Beside a winch drum, a plastic roller turns freely on a fixed steel bar and keeps slack rope in its groove. Something on the bar must stop the roller from drifting along it into the rope clamps.

Interfaces, from the end of the bar:
- bar 24 mm in diameter
- roller 361 mm long, 50 mm outside, 25 mm bore, with 1 mm of play wanted at each end; its other stop is at the bar's end
- clamps on the turning drum sweep past, no nearer than 18.7 mm to the bar's axis

The only load is the roller's sideways drift. The stop is never moved or removed. Eight a year, in a dry hall.

The stop's face belongs at 361 + 2 = 363 mm from the bar's end. It must reach beyond the roller's 12.5 mm bore radius and stay inside the 18.7 mm that the clamps leave. An outside diameter of 32 mm gives 3.5 mm of shoulder for the roller and 2.7 mm of air to the clamps.

A ring does this with no screw to work loose. It is precision steel tube in S355, 32 mm outside and 24 mm inside, sawn to 15 mm, slid onto the bar and welded there, only on the face away from the roller, as a bead on the stop's face would take up the roller's play. Bar and ring are zinc plated together. The tube's bore may come 0.15 mm small, so a ring that won't slide on is first bored to 24.1 mm; the others need no turning.

CAD program (build123d, mm):

```python
"""Roller collar. z = 0 is the stop's face, 363 mm from the bar's end; z points away from the roller."""

from build123d import *

LOW_BAR_D = 32
ROLLER_BAR_D = 24
ROLLER_COLLAR_L = 15


def outline(points, plane=Plane.XY):
    """A face from corner points; a third number rounds that corner."""
    with BuildSketch() as sketch:
        with BuildLine():
            Polyline(*[p[:2] for p in points], close=True)
        make_face()
        for x, y, radius in (p for p in points if len(p) == 3):
            fillet(sketch.vertices().sort_by_distance((x, y, 0))[0], radius)
    return plane * sketch.sketch


def turn(points, mode=Mode.ADD):
    """Revolves (radius, z) points about z."""
    revolve(outline(points, Plane.XZ), Axis.Z, mode=mode)


def ring(outer, inner, low, high, edge=0.0):
    """The section of a ring; its outer edges are broken only if an edge is given."""
    a, b = inner / 2, outer / 2
    return [(a, low), (b - edge, low), (b, low + edge), (b, high - edge), (b - edge, high), (a, high)] if edge else [(a, low), (b, low), (b, high), (a, high)]


outer = LOW_BAR_D
inner = ROLLER_BAR_D
length = ROLLER_COLLAR_L

with BuildPart() as part:
    turn(ring(outer, inner, 0, length))

result = part.part
```
